A robot's 9 kg battery, 200 × 230 mm, goes in and out through an opening in the steel floor, 97 mm above the ground, and rests on the lid that closes it. Take the opening's centre as datum, x to the rear: it is 214 mm long and 282 mm wide. The floor has M5 nuts at x = −93, 0 and 93, y = ±150, and on the centreline at x = −116 and +126 for two long screws that lower the battery. A strap over the battery is bolted down at x = 0, y = ±130.5. An 8 mm drain valve is wanted at x = 64, y = 128. A foam seal lies between lid and floor, and 70 mm must stay free above the ground. Struck steps shake the battery with 6 g, or 530 N. Hands work underneath. 120 a year.

The lid is a floor and a lift platform in one, so a flat plate that carries the battery by bending is enough. In 6061-T6 it needs no folds that would disturb the seal.

Between the outer screw rows, 300 mm apart, 530 N over the battery's 230 mm width bends it with about 24 N m. A plate 232 mm long and 4.76 mm thick has 876 mm³, so the stress is 28 MPa. The thickness keeps the seal's face flat between screws.

The plate is 318 mm wide and overlaps the opening by 9 mm fore and aft. Two rounded ears carry the long screws and end 9 mm beyond each hole's centre. The rear ear reaches 10 mm further, so with the lid turned round neither long screw finds a nut.

It is laser-cut with its 5.5 mm screw holes and 8 mm drain hole, and left bare, because 6061 stands road wet. The outer face's rim is chamfered 0.5 mm for the hands below.

The part in FreeCAD (millimetres):

```python
"""Battery lid. The opening's centre, the brief's datum, lies at x = -19 here; z runs up from the lid's outer face."""

import math
import FreeCAD as App
import Part
from FreeCAD import Vector

BOTH = (-1, 1)
CLEAR = {3: 3.4, 4: 4.5, 5: 5.5, 6: 6.6, 8: 9}  # ISO 273

PLATE_T = 4.76
BAY = (-126, 88, -141, 141)
BAY_LAND = 9
BAY_KEY = 10  # the rear long screw stands this much further out, so that neither finds a nut if the pack is turned round
LOWERING_SCREWS = [(BAY[0] - BAY_LAND, 0), (BAY[1] + BAY_LAND + BAY_KEY, 0)]  # long: they lift the pack onto its plug, and let it down 35 mm onto a jack
LID_SCREWS = [((BAY[0] + BAY[1]) / 2 + i * 93, j * (BAY[3] + BAY_LAND)) for i in (-1, 0, 1) for j in BOTH]
EDGE_BREAK = 0.5  # on cut edges that a hand meets under the robot
BAY_SCREWS = LID_SCREWS + LOWERING_SCREWS
DRAIN_HOLE = 8
LID_DRAIN = (45, 128)
BATTERY_X = (BAY[0] + BAY[1]) / 2
STRAP_SCREW_Y = 130.5


def outline(points):
    """A closed face through (x, y) corners; the third number rounds that corner."""
    path = []
    for k, (x, y, r) in enumerate(points):
        here = Vector(x, y, 0)
        a, b = ((Vector(*points[(k + s) % len(points)][:2], 0) - here).normalize() for s in BOTH)
        half = a.getAngle(b) / 2
        reach = r / math.tan(half)
        middle = (a + b).normalize() * (r / math.sin(half) - r)
        path.append((here + a * reach, here + middle, here + b * reach))
    edges = []
    for before, corner in zip(path[-1:] + path, path):
        edges.append(Part.LineSegment(before[-1], corner[0]).toShape())
        edges.append(Part.Arc(*corner).toShape())
    return Part.Face(Part.Wire(edges))


def drill(points, d):
    """Through holes in the plate."""
    return [Part.makeCylinder(d / 2, PLATE_T + 2, Vector(x, y, -1)) for x, y in points]


STRAP_SCREWS = [(BATTERY_X, j * STRAP_SCREW_Y) for j in BOTH]


def lid_outline():
    points = []
    for end, side, (ear, _) in zip(BOTH, BAY[:2], LOWERING_SCREWS):
        x = side + end * BAY_LAND
        edge = [(x, -end * (BAY[3] + 2 * BAY_LAND), 10), (x, -end * 25, 5), (ear + end * BAY_LAND, -end * 10, 5)]
        points += edge + [(u, -v, r) for u, v, r in reversed(edge)]
    return outline(points)


lid = lid_outline().extrude(Vector(0, 0, PLATE_T))
lid = lid.makeChamfer(EDGE_BREAK, [e for e in lid.Edges if e.CenterOfMass.z < 0.001])
lid = lid.cut(drill(BAY_SCREWS + STRAP_SCREWS, CLEAR[5]) + drill([LID_DRAIN], DRAIN_HOLE))

result = lid
Part.show(result)
```
